Background: the fixed lower baking surface of a round waffle maker. Heights run from the plane where the plates meet, downward.

- It bakes the underside of a waffle 175 mm across and 12 mm thick, scored into quarters.
- The upper plate has studs 4 mm high on a 14 mm pitch, the first 10.5 mm from each centre line, and closes on a ring of radius 87.5 to 91 mm.
- A bought tubular heater, 6.5 mm across and 500 W, follows a loop of 64 mm radius; its two ends come in near the centre, 24 mm apart.
- The body below offers four seats at height 21, at (±66.5, 38.5) and (±75, −24.5), for M4 screws that reach 7.5 mm in. Its bowl, 98 mm in radius, begins at height 9, and its inner lip at 6.7.
- An M4 earth terminal is needed.
- Overflowing batter must be caught first, then shed outside the bowl.
- Surface 190 to 220 °C, food contact.
- Yearly need: 100,000.

Heat must spread sideways from one heater loop, and the back needs posts, so I die-cast the plate in A380 aluminium and coat it with PTFE. The floor is 2.5 mm thick. Studs with 20° sides release both the casting and the waffle; those clear of the heater, the posts and the edge are hollow behind to keep the wall even. A cross rib 5 mm high scores the quarters.

The heater's channel is cast open, with a 6.7 mm groove for the 6.5 mm sheath. Its lips are then pressed over until the metal wraps about 290° of it.

Outside the closing ring, a moat 3 mm deep catches overflow, and the rim runs out to 103.5 mm radius, 5.5 mm beyond the bowl. Four shallow vents cross the ring for steam. The four posts are 8 mm across at their ends, with threads 9.5 mm deep for the 7.5 mm of screw. A shorter boss takes the earth terminal. Threads, channel and earth boss are masked from the coating.

The model, in CadQuery:

```python
"""Lower plate."""

from math import hypot, radians, sqrt, tan
import cadquery as cq

PLATE_R = 103.5
RIM_GAP = 0.5
RIM_PARTING = 1.5
LOWER_RIM = 8.5
WAFFLE_R, LAND_R, MOAT_R, GRID_FLOOR, PLATE_BACK, MOAT_FLOOR, MOAT_BACK = 87.5, 91, 99.5, 6, 8.5, 3, 5.5
STUD_PITCH, STUD_FIRST, STUD_TOP, STUD_H, STUD_SLOPE = 14, 10.5, 8, 4, 20
GATE_W, GATE_T = 28, 2.3  # flat land for the gate, on the rim at +Y
HEATER_D, HEATER_R, LOBE_R, LEG_X, LEG_END, HEATER_Z = 6.5, 64, 18, 12, 5, 12.25
CHANNEL_W, LIP_STAKED = 11, 2.7  # the heater's channel; its lips above the heater's centre
BOSS_D = 8
BOSS_Z = 14.5
EARTH_AT = (-38.5, 24.5)
BASE_POSTS, POST_Z = [(66.5, 38.5), (-66.5, 38.5), (75, -24.5), (-75, -24.5)], 21
SIDES = (1, -1)


def slope(angle):
    return tan(radians(angle))


def pegs(places, d, z0, z1, draft=2.0):
    """Round bosses: d across at z0, growing by the draft down to z1."""
    r0, r1 = d / 2, d / 2 + (z0 - z1) * slope(draft)
    peg = cq.Solid.makeCone(r0, r1, z0 - z1, cq.Vector(0, 0, z0), cq.Vector(0, 0, -1))
    return cq.Workplane("XY").pushPoints(places).eachpoint(lambda loc: peg.moved(loc))


def block(w, l, z0, z1, draft):
    """A drafted block: w by l at z0, growing toward z1."""
    grow = abs(z1 - z0) * slope(draft)
    return (
        cq.Workplane("XY", origin=(0, 0, z0))
        .rect(w, l)
        .workplane(offset=z1 - z0)
        .rect(w + 2 * grow, l + 2 * grow)
        .loft(ruled=True)
    )


def outline(points):
    """A sketch through (u, v) corners; a third number rounds that corner."""
    sketch = cq.Sketch().face(cq.Wire.makePolygon([cq.Vector(p[0], p[1], 0) for p in points], close=True))
    for u, v, r in (p for p in points if len(p) == 3):
        sketch = sketch.reset().vertices(cq.selectors.NearestToPointSelector((u, v, 0))).fillet(r)
    return sketch.reset()


def turned(points):
    return cq.Workplane("XZ").placeSketch(outline(points)).revolve(360, (0, 0, 0), (0, 1, 0))


def heater_path():
    """Two lobes and a bow, in the plane of the channel."""
    x = LEG_X + LOBE_R
    y = -sqrt((HEATER_R - LOBE_R) ** 2 - x * x)
    out = HEATER_R / (HEATER_R - LOBE_R)
    return (
        cq.Workplane("XY", origin=(0, 0, HEATER_Z))
        .moveTo(LEG_X, LEG_END)
        .lineTo(LEG_X, y)
        .threePointArc((x, y - LOBE_R), (x * out, y * out))
        .threePointArc((0, HEATER_R), (-x * out, y * out))
        .threePointArc((-x, y - LOBE_R), (-LEG_X, y))
        .lineTo(-LEG_X, LEG_END)
        .wire()
    )


STEPS = [s * (STUD_FIRST + k * STUD_PITCH) for k in range(6) for s in SIDES]
STUDS = [(x, y) for x in STEPS for y in STEPS if hypot(x, y) < WAFFLE_R - 5]
RUN_OUT = 1.2
LOWER_HOLES = [((*EARTH_AT, BOSS_Z), 8.5), *[((*p, POST_Z), 9.5) for p in BASE_POSTS]]


def tapped(at, depth):
    end = -depth - RUN_OUT
    return turned([(0, end - 1), (1.65, end), (1.65, -depth), (2, -depth), (2, 1), (0, 1)]).translate(at)


def stud(w, l, height, lean):
    """It hangs from the grid's floor, rounded at its crest and its root."""
    floor, crest = GRID_FLOOR + 0.03, GRID_FLOOR - height

    def rounded(edge):
        c = edge.Center()
        level = min(abs(c.z - floor), abs(c.z - crest)) < 0.01
        return level and abs(c.x) < w / 2 + 2 and abs(c.y) < l / 2 + 2

    slab = cq.Workplane("XY", origin=(0, 0, floor)).rect(w + 5, l + 5).extrude(0.5)
    return block(w, l, crest, floor, lean).union(slab).edges().filter(rounded).fillet(0.8)


def waffle_grid():
    """The studs, trimmed to the waffle's edge, and the cross that scores its quarters."""
    one, rib = stud(STUD_TOP, STUD_TOP, STUD_H, STUD_SLOPE), stud(2, 2 * WAFFLE_R + 1, GRID_FLOOR - 1, 12)
    edge = turned([(0, 0), (WAFFLE_R - 7.5, 0), (WAFFLE_R - 5, GRID_FLOOR + 1), (0, GRID_FLOOR + 1)])
    rib = rib.intersect(turned([(0, 0), (WAFFLE_R + 0.5, 0), (WAFFLE_R - 1, GRID_FLOOR + 1), (0, GRID_FLOOR + 1)]))
    grid = cq.Workplane("XY").add(rib).add(rib.rotate((0, 0, 0), (0, 0, 1), 90))
    for x, y in STUDS:
        placed = one.translate((x, y, 0))
        grid = grid.add(placed.intersect(edge) if hypot(x, y) > WAFFLE_R - 15 else placed)
    return grid


def channel():
    """The heater's channel across, both lips pressed over the heater along its whole length."""
    half, foot = CHANNEL_W / 2, PLATE_BACK - HEATER_Z - 0.03
    wall = [(half + 1.3, foot - 0.5), (half + 1.3, foot), (half + 0.2, foot, 0.8), (half - 0.2, 0.8), (half - 1.6, LIP_STAKED)]
    return outline(wall + [(-x, *rest) for x, *rest in reversed(wall)]).circle(HEATER_D / 2, mode="s")


bosses = pegs([EARTH_AT], BOSS_D, BOSS_Z, PLATE_BACK).add(pegs(BASE_POSTS, BOSS_D, POST_Z, PLATE_BACK))

# Baking face down: grid, sealing land, overflow moat and rim; behind, hollow studs and the heater's channel.
# the rim's softened edges are chamfers
plate = turned([
    (0, GRID_FLOOR), (WAFFLE_R - 2.5, GRID_FLOOR, 1.5), (WAFFLE_R, 0, 0.8), (LAND_R, 0, 0.8), (LAND_R + 1.5, MOAT_FLOOR, 1.5),
    (MOAT_R - 3, MOAT_FLOOR), (MOAT_R, RIM_GAP), (PLATE_R - 0.8, RIM_GAP), (PLATE_R, RIM_PARTING),
    (PLATE_R - 0.25, LOWER_RIM - 0.7), (PLATE_R - 1, LOWER_RIM), (MOAT_R + 0.9, LOWER_RIM), (MOAT_R + 0.5, MOAT_BACK, 0.6),
    (WAFFLE_R + 1.5, MOAT_BACK, 1), (WAFFLE_R - 0.5, PLATE_BACK), (0, PLATE_BACK),
])
plate = plate.union(cq.Workplane("XY", origin=(0, PLATE_R - 1.2, RIM_PARTING)).rect(GATE_W + 1, 2.5).extrude(GATE_T))

# steam vents across the land
vent = block(8, 6, 0.9, -1, 30).val()
plate = plate.cut(cq.Workplane("XY").polarArray(WAFFLE_R + 2, 45, 360, 4).eachpoint(lambda loc: vent.moved(loc)))

path = heater_path()
plate = plate.union(
    cq.Workplane("XZ", origin=(LEG_X, LEG_END, HEATER_Z)).placeSketch(channel()).sweep(path, transition="transformed")
)
plate = plate.union(bosses).union(waffle_grid())

# hollow studs, clear of the heater's channel and the bosses
depth = STUD_H + 0.5
grow = depth * slope(STUD_SLOPE)
pocket = (
    cq.Workplane("XY", origin=(0, 0, PLATE_BACK - STUD_H))
    .placeSketch(
        cq.Sketch().rect(4, 4).vertices().fillet(1).reset(),
        cq.Sketch().rect(4 + 2 * grow, 4 + 2 * grow).vertices().fillet(1 + grow).reset().moved(cq.Location(cq.Vector(0, 0, depth))),
    )
    .loft(ruled=True)
    .val()
)
hollow = [
    p for p in STUDS
    if hypot(*p) < WAFFLE_R - 10
    and path.val().distance(cq.Vertex.makeVertex(*p, HEATER_Z)) > CHANNEL_W
    and all(boss.distance(cq.Vertex.makeVertex(*p, PLATE_BACK)) > 5.5 for boss in bosses.vals())
]
plate = plate.cut(cq.Workplane("XY").pushPoints(hollow).eachpoint(lambda loc: pocket.moved(loc)))

for at, hole_depth in LOWER_HOLES:
    plate = plate.cut(tapped(at, hole_depth))

result = plate
```
